Technicians lift the lid of this rack-mounted 13.56 MHz matching box to change a connection inside; closed, it must shield the RF bay and keep a safety switch pressed. It lies on flanges 20 mm wide along both sides of the 448 mm wide body, on one from 30 to 76 mm behind the front panel and on one over the last 20 mm before the rear panel, and these two panels are 420 mm apart and rise 5 mm above the flanges. Measured from the middle of the front panel's back, the switch plunger must be held at flange level 210 mm back and 111 mm left, and a 10 mm wide foam gasket, 93 mm left, must be squeezed down by 1.9 mm; cooling air uses the side walls, the rest of the box weighs 9.9 kg of the 12 kg allowed, and 200 lids are needed a year.

The flanges already give a level seat on all four sides, so the lid is a flat laser-cut sheet without bends or vents. It measures 448 x 419 mm, which leaves 0.5 mm to each panel.

It is 2 mm aluminium. The sheet's 375 cm³ weigh 1.0 kg; in steel they would weigh 2.9 kg, and only 2.1 kg is left.

Sixteen M3 screws hold it down, 110 mm apart in each row. The wavelength is 300 / 13.56 = 22 m, so the seam between two screws is only 1/200 of it and leaks little. The screws also keep the gasket and the plunger pressed. A clear conversion coat that conducts keeps the contact with the flanges.

The countersinks are 6 mm wide and 1.3 mm deep, so 0.7 mm of straight hole remains under each head.

The model, in FreeCAD:

```python
"""Cover.

The origin is the middle of its underside, 210 mm behind the front panel's back; x points right, y to the rear, z up.
ROW_FRONT, ROW_REAR and EDGE_Y are counted from the front panel's back.
"""

import FreeCAD as App
import Part
from FreeCAD import Vector

T = 2  # sheet thickness
BODY_W, DEPTH, PANEL_GAP = 448, 420, 0.5
ROW_X, ROW_FRONT, ROW_REAR = (-165, -55, 55, 165), 38, 410  # cover screws across
EDGE_X, EDGE_Y = 215, (45, 155, 265, 375)  # cover screws along the sides
CLEAR = {3: 3.4, 4: 4.5, 5: 5.5}
COUNTERSINK = {3: 6, 4: 8}

SCREWS = [(x, y) for y in (ROW_FRONT, ROW_REAR) for x in ROW_X]
SCREWS += [(s * EDGE_X, y) for s in (-1, 1) for y in EDGE_Y]


def countersink(x, y):
    """A 90 degree countersunk screw hole through the sheet."""
    r, head_r = CLEAR[3] / 2, COUNTERSINK[3] / 2
    sink = head_r - r
    hole = Part.makeCylinder(r, T - sink, Vector(x, y, 0))
    head = Part.makeCone(r, head_r, sink, Vector(x, y, T - sink))
    return hole.fuse(head)


length = DEPTH - 2 * PANEL_GAP
cover = Part.makeBox(BODY_W, length, T, Vector(-BODY_W / 2, -length / 2, 0))
cover = cover.cut([countersink(x, y - DEPTH / 2) for x, y in SCREWS])

result = cover
Part.show(result)
```
